The rotating end of a drone's outrunner motor joins propeller, shaft and magnets, and carries 45 N of thrust and 1.2 N m at 4,500 rpm in open air. With z = 0 at the propeller's face and z up into the motor, it meets an 8 mm shaft, a propeller hub with two 3.2 mm holes 8 mm either side of the axis and, in line with them, two M4 lock nuts 22 mm either side that stand up to z = 5, a steel ring of 63 mm bore and 66 mm outside that starts at z = 4.5, magnets of 60.6 mm bore that end at z = 7, and a bearing whose 10.7 mm inner ring lies at z = 7. Fixed coils reach down to z = 6 between radii of 19 and 28 mm and need cooling air, and a fixed tube of 10 mm radius ends at z = 7; 80,000 a year.

At 80,000 a year a spoked disc with a boss and a rim suits die casting. A380 is light and takes threads. The surfaces that set run-out, the bore and the rim's spigot, are turned afterwards.

The boss is 6 mm high, enough for two M3 threads right through. A small seat, 10.2 mm across, rises to z = 7 and touches only the bearing's inner ring; thrust goes straight in there. It also lengthens the bore to 7 mm. The bore is 7.985 mm, a light press fit on the shaft. A bore of 7.96 mm, with 0.04 mm of interference, would be too tight: it would put about 245 MPa of hoop tension into the boss, and A380 yields near 160 MPa. With 0.015 mm the tension is about 90 MPa; retaining compound helps to hold the shaft.

The web is 2.2 mm thick, which leaves 3.8 mm to the coils. Six windows between spokes about 5.4 mm wide let air through to them, and the two in line with the threads make room for the hub's nuts. At the rim, a 62.96 mm spigot centres the steel ring and leaves room for a film of adhesive, while its top face supports the magnets at z = 7. The outer edge is rounded off by a short slope.

The model, in build123d:

```python
"""Motor bell. The propeller's face, z = 0 in the brief, lies at z = -52 here; z runs up into the motor."""

import math
from build123d import *

UP = (0, 0, 1)
SIDES = (1, -1)
PITCH = {2: 0.4, 2.5: 0.45, 3: 0.5, 4: 0.7}
MOTOR_D = 66
RING_END = -47.5
BELL_Z = -52
SHAFT_D = 8
BEARING_END = -45
PROP_SCREW_X = 8


def section(points, level, inset=0, axis="Z"):
    """An anticlockwise outline of corners (a, b, radius), set in by inset. Across Z they are x, y; across Y x, z; across X y, z."""
    lift = lambda p: {"Z": (p.X, p.Y, level), "Y": (p.X, level, p.Y), "X": (level, p.X, p.Y)}[axis]
    corners = []
    for before, here, after in zip([points[-1], *points], points, [*points[1:], points[0]]):
        come, go = (Vector(here[:2]) - Vector(before[:2])).normalized(), (Vector(after[:2]) - Vector(here[:2])).normalized()
        turn = math.atan2(come.cross(go).Z, come.dot(go))
        inward = Vector(UP).cross(come + go).normalized()
        tip = Vector(here[:2]) + inward * (inset / math.cos(turn / 2))
        if len(here) > 2 and here[2]:
            r = math.copysign(max(here[2] - math.copysign(1, turn) * inset, 0.4), turn)
            run = r * math.tan(turn / 2)
            corners.append([lift(p) for p in (tip - come * run, tip + inward * (r / math.cos(turn / 2) - r), tip + go * run)])
        else:
            corners.append([lift(tip)])
    edges = []
    for here, after in zip(corners, [*corners[1:], corners[0]]):
        if len(here) == 3:
            edges.append(Edge.make_three_point_arc(*here))
        edges.append(Edge.make_line(here[-1], after[0]))
    return Wire(edges)


def blend(sections, ruled=True):
    return Solid.make_loft(sections, ruled)


def stack(points, *levels, axis="Z"):
    """An outline drawn through (level, inset) pairs: an extrusion with its draft and chamfers."""
    return blend([section(points, level, inset, axis) for level, inset in levels])


def spun(profile, at=(0, 0, 0), way=UP):
    """A profile of (radius, height) revolved about an axis; a third number rounds that corner."""
    with BuildPart() as body:
        with BuildSketch(Plane.XZ) as sketch:
            Polygon(*[corner[:2] for corner in profile], align=None)
            for r, h, radius in (corner for corner in profile if len(corner) > 2):
                fillet(sketch.vertices().sort_by_distance((r, h, 0))[0], radius)
        revolve(axis=Axis.Z)
    return Plane(at, z_dir=way) * body.part.solid()


def cut(*solids):
    add(list(solids), mode=Mode.SUBTRACT)


def tapped(at, along, size, length, through=False):
    return dict(at=tuple(at), along=tuple(along), d=round(size - PITCH[size], 2), depth=length + (4 if through else 3) * PITCH[size], tap=size, tap_depth=length + through * 2 * PITCH[size])


def drill(holes):
    """Cuts drilled, reamed and tapped holes, with the drill's point."""
    for hole in holes:
        r, depth = hole.get("ream", hole["d"]) / 2, hole["depth"]
        mouth = [(hole["tap"] / 2, -0.5), (hole["tap"] / 2, hole["tap_depth"]), (r, hole["tap_depth"])] if "tap" in hole else [(r, -0.5)]
        cut(spun([(0, -0.5), *mouth, (r, depth), (0, depth + 0.6 * r)], hole["at"], hole["along"]))


BELL_HOLES = [tapped((s * PROP_SCREW_X, 0, BELL_Z), UP, 3, 6, True) for s in SIDES]
BELL_BORE = SHAFT_D - 0.015  # a light press fit; 0.04 would make the boss yield
RING_BORE = MOTOR_D - 3


def sector(inner, outer, count, spoke):
    """The window between two of count spokes."""
    half = lambda r: r * math.tan(math.pi / count) - spoke / 2
    return [(inner, -half(inner), 1.5), (outer * 0.94, -half(outer * 0.94), 1.5), (outer, 0, 20), (outer * 0.94, half(outer * 0.94), 1.5), (inner, half(inner), 1.5)]


cast = False

r, spigot = MOTOR_D / 2, RING_BORE / 2 - 0.02
rim = [(spigot + 0.4, RING_END), (spigot + 0.3, BEARING_END)] if cast else [(spigot, RING_END), (spigot, BEARING_END - 0.3), (spigot - 0.3, BEARING_END)]
bore = [(3.6, BEARING_END), (3.2, BELL_Z)] if cast else [(BELL_BORE / 2, BEARING_END), (BELL_BORE / 2, BELL_Z)]
with BuildPart() as bell:
    add(spun([(r - 2, BELL_Z), (r - 0.15, BELL_Z + 1.6), (r, RING_END), *rim, (29.9, BEARING_END), (29.5, BELL_Z + 2.2), (11.6, BELL_Z + 2.2), (11.3, BELL_Z + 6),
              (5.2, BELL_Z + 6), (5.1, BEARING_END), *bore]))
    cut(*[Rot(Z=60 * k) * stack(sector(13.5, 27.5, 6, 6), (BELL_Z - 0.5, 0.2), (BELL_Z + 2.7, 0)) for k in range(6)])
    if not cast:
        drill(BELL_HOLES)

result = bell.part
```
